- Carries the circuit board of an optical encoder over a glass disc on a servo motor's shaft, and so sets the optical gap: 1.5 mm, ±0.4 mm.
- Datum: its seat on the rear shield, z = 0.
- Shield: 14 mm centring bore, 2 mm deep; M2 threads at radius 13 mm, 45° and 225°.
- Disc: 22 mm across, top face at z = 4.6. Its hub is 8.5 mm thick where it passes the base, with a 13.6 mm flange from z = 2.6 up.
- Board: 32.6 mm across, 1.2 mm thick; the sensor, 5 mm square, hangs 0.9 mm below it at radius 9.3 mm, 180°. It must come off for service and fit only one way round.
- Cover bosses, under 5.5 mm wide, pass at radius 14.5 mm, 90° and 270°.
- Cover's inside: 34 mm across.
- About 100 °C; 20,000 a year.

The gap fixes the height: 4.6 + 1.5 + 0.9 = 7 mm from seat to board. One moulding holds that better than loose spacers, and it needs posts, pegs and a pilot anyway. PBT with 30% glass is stiff enough at 100 °C and takes thread-forming screws.

A pilot 13.96 mm across centres the base in the shield. The 1.2 mm floor has an 11.6 mm hole for the hub and stays 1.4 mm below its flange.

Two posts at 135° and 315° take the board screws in 1.7 mm holes, 5.5 mm deep. Two pegs, 1.46 mm thick, locate the board. They stand at 15° and 180°, not opposite each other, so a board turned round does not fit.

A thin wall with a 24.8 mm bore ties posts and pegs together and clears the disc by 1.4 mm. It is open at the base screws and at the cover's bosses, where the floor is notched to a 3 mm radius.

The sensor's corners reach 12.06 mm from the axis and clear this wall by 0.4 mm. A 24.2 mm bore would leave only 0.12 mm, which the tolerances of moulding, board and soldering can use up.

The model, in FreeCAD:

```python
"""Encoder base."""

import FreeCAD as App
import Part
from FreeCAD import Vector
from math import cos, radians, sin, tan

DRAFT = 1
LEAD_IN = 0.3
REAR_LIP_D = 14
COVER_SCREW_R = 14.5
COVER_SCREW_ANGLE = 90
M2_CLEAR = 2.2
BASE_D, BASE_T, BASE_H = 32, 1.2, 7
BASE_WALL_ID, BASE_PILOT_L, BASE_HOLE = 24.8, 1.2, 11.6  # the wall clears the sensor's corners by 0.4
BASE_SCREW_R, BASE_SCREW_ANGLE = 13, 45
POST_R, POST_ANGLE, POST_D, POST_HOLE, POST_DEPTH = 13.8, 135, 4.2, 1.7, 5.5
PEG_ANGLES, PEG_POST_D, PEG_HOLE = (15, 180), 2.6, 1.5  # two pegs locate the board, one way round only
BASE_PLAY = 0.04  # of the pilot and of the pegs
NOTCH_R = 3
BOARD_T = 1.2
AXIS = Vector(0, 0, 1)


def polar(radius, angle, z):
    return Vector(radius * cos(radians(angle)), radius * sin(radians(angle)), z)


def lean(height, angle=DRAFT):
    return height * tan(radians(angle))


def section(*points):
    """Half section through the axis, from (radius, z) corners."""
    corners = [Vector(r, 0, z) for r, z in points]
    return Part.Face(Part.makePolygon(corners + corners[:1]))


def gap(width, angle):
    """Gap in the wall, as wide as width at its top."""
    bottom, top = width / 2 - lean(BASE_H), width / 2
    corners = [Vector(0, -bottom, BASE_T), Vector(0, bottom, BASE_T),
               Vector(0, top, BASE_T + BASE_H), Vector(0, -top, BASE_T + BASE_H)]
    profile = Part.Face(Part.makePolygon(corners + corners[:1]))
    return profile.extrude(Vector(BASE_D / 2, 0, 0)).rotated(Vector(), AXIS, angle)


def post(diameter, angle):
    """Drafted post on the wall, turned so that its seam is buried in the wall."""
    foot = polar(POST_R, angle, BASE_T)
    height = BASE_H - BASE_T
    cone = Part.makeCone(diameter / 2, diameter / 2 - lean(height), height, foot)
    return cone.rotated(foot, AXIS, angle + 120)


def boss_notches():
    a, b = Vector(COVER_SCREW_R, NOTCH_R, 0), Vector(COVER_SCREW_R, -NOTCH_R, 0)
    c, d = b + Vector(4, 0, 0), a + Vector(4, 0, 0)  # open past the rim
    outline = Part.Wire([
        Part.Arc(a, Vector(COVER_SCREW_R - NOTCH_R, 0, 0), b).toShape(),
        Part.LineSegment(b, c).toShape(),
        Part.LineSegment(c, d).toShape(),
        Part.LineSegment(d, a).toShape(),
    ])
    notch = Part.Face(outline).extrude(Vector(0, 0, BASE_T))
    return [notch.rotated(Vector(), AXIS, COVER_SCREW_ANGLE + turn) for turn in (0, 180)]


wall, pilot, taper = BASE_WALL_ID / 2, (REAR_LIP_D - BASE_PLAY) / 2, lean(BASE_H - BASE_T)
part = section((BASE_HOLE / 2, -BASE_PILOT_L), (pilot - LEAD_IN, -BASE_PILOT_L), (pilot, LEAD_IN - BASE_PILOT_L), (pilot, 0), (BASE_D / 2, 0),
               (BASE_D / 2, BASE_T), (wall + BASE_T + taper, BASE_T), (wall + BASE_T, BASE_H), (wall + taper, BASE_H), (wall, BASE_T),
               (BASE_HOLE / 2, BASE_T)).revolve(Vector(), AXIS, 360)
part = part.rotated(Vector(), AXIS, COVER_SCREW_ANGLE)  # the seam falls in a gap

for angle, width in ((BASE_SCREW_ANGLE, 5.4), (BASE_SCREW_ANGLE + 180, 5.4), (COVER_SCREW_ANGLE, 7), (COVER_SCREW_ANGLE + 180, 7)):
    part = part.cut(gap(width, angle))  # gaps in the light wall
part = part.removeSplitter()

for angle in (POST_ANGLE, POST_ANGLE + 180):
    part = part.fuse(post(POST_D, angle))
    part = part.cut(Part.makeCone(POST_HOLE / 2 - lean(POST_DEPTH), POST_HOLE / 2, POST_DEPTH,
                                  polar(POST_R, angle, BASE_H - POST_DEPTH)))

for angle in (BASE_SCREW_ANGLE, BASE_SCREW_ANGLE + 180):
    part = part.cut(Part.makeCylinder(M2_CLEAR / 2, BASE_T + 2, polar(BASE_SCREW_R, angle, -1)))

for angle in PEG_ANGLES:
    part = part.fuse(post(PEG_POST_D, angle)).removeSplitter()
    part = part.fuse(Part.makeCylinder((PEG_HOLE - BASE_PLAY) / 2, BOARD_T + LEAD_IN, polar(POST_R, angle, BASE_H)))
part = part.removeSplitter()

peg_tips = [e for e in part.Edges if e.BoundBox.ZMin > BASE_H + BOARD_T]
part = part.makeChamfer(LEAD_IN, peg_tips)

for notch in boss_notches():
    part = part.cut(notch)

result = part.removeSplitter()
Part.show(result)
```
